- Rear half of a toy quadcopter's camera case. It clamps the camera module and hangs the whole 6 g camera from the door above.
- Datum: centre of the joint with the front half; x across, y up, z forward, in mm.
- Front half's outline at the joint: a box 24.0 wide and 23.0 high, a drum 17.6 high out to x -18.6, a 3.6 boss out to x 12.9, and a neck 14.5 wide up to y 12.3.
- Module: board 21 x 20, z 1.1 to 1.9, with 1.6 holes at (±8.7, ±8.2). Parts behind it reach z -0.8. An 11 x 1 memory card slides out below, at z 0.
- Front half's posts in front of those holes: 1.1 screw pilots at (8.7, 8.2) and (-8.7, -8.2), 1.3 locating holes at the other two. The screws are 1.4 x 6, driven from behind.
- Door: flat underside at y 12.3; two 1.4 screws come down at x ±5, z -3.2 and reach 4 deep.
- Three 0.6 leads leave upward, through a hole in the door at x 0, z -2.2, 4.8 wide and 3.4 from front to back.
- 200,000 a year.

Everything the case has to hold meets in this half: the board, the front and the door. It is an ABS shell 6.4 mm deep, 8.8 at the drum, with 1 mm walls, parted at the joint.

Four posts rise to z 1.1 and carry the board at its corners. On one diagonal they take the screws; on the other, 1.2 mm pegs pass through the board into the front half and line the two halves up. The board's 1.6 mm holes have almost 0.2 mm of play round the pegs, so it is the 1.4 mm screws that place the board, to 0.1 mm. A 3 mm well from behind runs into every post. Two wells hold screw heads, with 2.1 mm of plastic under them, and the other two keep the posts from being thick lumps that would sink.

A neck 14.4 mm wide meets the door. Two blocks inside it give the door's screws pilots of 1.1 mm, 4.8 mm deep. They run across the mould's opening, so one slide draws both. Solid blocks would be lumps themselves: behind each pilot the plastic would be 2.65 mm thick against walls of 1 mm, and the back face would sink there. So each block has a recess from behind, 1.2 mm wide, 3 mm high and 1.65 mm deep, centred on x ±5, y 8.9; that leaves 1 mm behind the pilot. A notch in the neck lets the leads out, and a slot 11.6 mm wide below passes the card.

The part in CadQuery (millimetres):

```python
"""Camera back."""

import math
import cadquery as cq

DRAFT = 1.0
PLAY = 0.1
PILOT, CLEARANCE, HEAD_WELL, BOSS_D, WELL_D = 1.1, 1.6, 3, 3.2, 5
PILOT_DEPTH = 4.8
LEAD_SLOT = 2.6
PEG_D = 1.3
PEG_L = 1.4
CAMERA_Z = 31.1
CAMERA_W, CAMERA_H, CAMERA_HALF_D, CAMERA_CORNER, CAMERA_EDGE, CAMERA_WALL = 23.8, 22.8, 6.4, 3.2, 0.6, 1
DRUM_D, DRUM_END, DRUM_SEAM_X, DRUM_SEAM_DEPTH = 17.6, -18.6, -15.6, 0.15
PIVOT_D, PIVOT_L, PIVOT_BORE = 3.6, 1, 1.7
NECK_W, NECK_HALF_D = 14.4, 5.2
CAMERA_BOSS = (8.7, 8.2)
CAMERA_SCREW_X, CAMERA_SCREW_Z, CAMERA_WELL_Z = 5, -3.2, -1
RECORDER_Z, RECORDER_T = 1.1, 0.8
CARD_W = 11
CARD_T = 1
DOOR_Z = 43.4


def lean(height, degrees=DRAFT):
    return height * math.tan(math.radians(degrees))


def four(x, y):
    return [(i * x, j * y) for i in (1, -1) for j in (1, -1)]


def pin(x, y, d, root, tip, draft=DRAFT):
    """A drafted round, d across at the height tip and wider toward root."""
    length = abs(tip - root)
    start, way = cq.Vector(x, y, root), cq.Vector(0, 0, 1 if tip > root else -1)
    if draft:
        return cq.Solid.makeCone(d / 2 + lean(length, draft), d / 2, length, start, way)
    return cq.Solid.makeCylinder(d / 2, length, start, way)


def pad(x, y, length, width, root, tip, draft=DRAFT, corner=0):
    """A drafted block, length by width at the height tip and larger toward root."""
    grow = lean(abs(tip - root), draft)
    sections = []
    for z, more in ((root, grow), (tip, 0)):
        section = cq.Sketch().rect(length + 2 * more, width + 2 * more)
        if corner:
            section = section.vertices().fillet(corner + more)
        sections.append(section.moved(cq.Location((x, y, z))))
    return cq.Workplane("XY").placeSketch(*sections).loft(ruled=True)


CAMERA_CORNERS = four(*CAMERA_BOSS)
CAMERA_SCREWS, CAMERA_PINS = CAMERA_CORNERS[::3], CAMERA_CORNERS[1:3]


def along_x(d, start, end):
    """A drafted round along X, d across at start."""
    return pin(0, 0, d - 2 * lean(abs(end - start), 0.5), start, end, 0.5).rotate((0, 0, 0), (0, 1, 0), 90)


def camera_half(way):
    """Box, drum and pivot on one side of the joint, hollow: way is 1 in front and -1 behind."""
    wall, top = CAMERA_WALL, way * CAMERA_HALF_D
    drum = [(DRUM_END - 0.15, 0), (DRUM_END, DRUM_D / 2 - 0.5), (DRUM_END + 0.5, DRUM_D / 2), (DRUM_SEAM_X - 0.25, DRUM_D / 2), (DRUM_SEAM_X, DRUM_D / 2 - DRUM_SEAM_DEPTH), (DRUM_SEAM_X + 0.25, DRUM_D / 2),
            (-CAMERA_W / 2 + 0.1, DRUM_D / 2), (-CAMERA_W / 2 + 0.4, CAMERA_HALF_D - 1), (-CAMERA_W / 2 + 0.4, 0)]
    hollow = [(DRUM_END + wall - 0.15, 0), (DRUM_END + wall, DRUM_D / 2 - wall), (-CAMERA_W / 2 - 0.85, DRUM_D / 2 - wall), (-CAMERA_W / 2 - 0.6, CAMERA_HALF_D - 1.5), (-CAMERA_W / 2 + 2, CAMERA_HALF_D - 1.5), (-CAMERA_W / 2 + 2, 0)]
    return (
        pad(0, 0, CAMERA_W, CAMERA_H, 0, top, 1, CAMERA_CORNER)
        .edges(">Z" if way > 0 else "<Z")
        .fillet(CAMERA_EDGE)
        .union(cq.Workplane("XY").polyline(drum[::-1]).close().revolve(180, (0, 0, 0), (way, 0, 0)))
        .union(along_x(PIVOT_D, CAMERA_W / 2 - 0.5, CAMERA_W / 2 + PIVOT_L))
        .union(pad(0, CAMERA_H / 2, NECK_W, 2 * (DOOR_Z - CAMERA_Z - lean(NECK_HALF_D, 0.6)) - CAMERA_H, 0, way * NECK_HALF_D, 0.6))
        .cut(cq.Workplane("XY").rect(60, 60).extrude(-way * 20))
        .cut(pad(0, 0, CAMERA_W - 2 * wall, CAMERA_H - 2 * wall, 0, top - way * wall, 1, CAMERA_CORNER - wall))
        .cut(cq.Workplane("XY").polyline(hollow[::-1]).close().revolve(360, (0, 0, 0), (1, 0, 0)))
        .cut(along_x(PIVOT_BORE, CAMERA_W / 2 + PIVOT_L, CAMERA_W / 2 + PLAY))
        .cut(pad(0, -CAMERA_H / 2, CARD_W + 0.6, 3 * wall, 0, way * (CARD_T / 2 + 0.2), 3))  # card slot
    )


def neck_pilots():
    return [pin(x, -CAMERA_SCREW_Z, PILOT, DOOR_Z - CAMERA_Z, DOOR_Z - CAMERA_Z - PILOT_DEPTH, 0).rotate((0, 0, 0), (1, 0, 0), -90) for x in (CAMERA_SCREW_X, -CAMERA_SCREW_X)]


back = -CAMERA_HALF_D + CAMERA_WALL
case = camera_half(-1)
for x, y in CAMERA_CORNERS:
    case = case.union(pin(x, y, WELL_D, back, 0, 0.5)).union(pin(x, y, BOSS_D + 0.6, 0, RECORDER_Z))
for x, y in CAMERA_PINS:
    case = case.union(pin(x, y, PEG_D - PLAY, RECORDER_Z, RECORDER_Z + RECORDER_T + PEG_L, 0.5))
for x, y in CAMERA_CORNERS:
    case = case.cut(pin(x, y, HEAD_WELL, -CAMERA_HALF_D, CAMERA_WELL_Z, 0.6))  # two take screws, two core the bosses out
for x, y in CAMERA_SCREWS:
    case = case.cut(pin(x, y, CLEARANCE, CAMERA_WELL_Z, RECORDER_Z, 0))
for x in (CAMERA_SCREW_X, -CAMERA_SCREW_X):
    case = case.union(pad(x, CAMERA_H / 2 - 2.8, BOSS_D, 4.4, back, CAMERA_SCREW_Z + BOSS_D / 2))
for pilot in neck_pilots():
    case = case.cut(pilot)
for x in (CAMERA_SCREW_X, -CAMERA_SCREW_X):
    case = case.cut(pad(x, CAMERA_H / 2 - 2.5, BOSS_D - 2 * CAMERA_WALL, 3, -CAMERA_HALF_D, CAMERA_SCREW_Z - PILOT / 2 - CAMERA_WALL))  # recesses core the blocks out behind the pilots
case = case.cut(pad(0, CAMERA_H / 2, LEAD_SLOT, 3, 0, -2.6, 2))  # the lead leaves through the neck

result = case
```
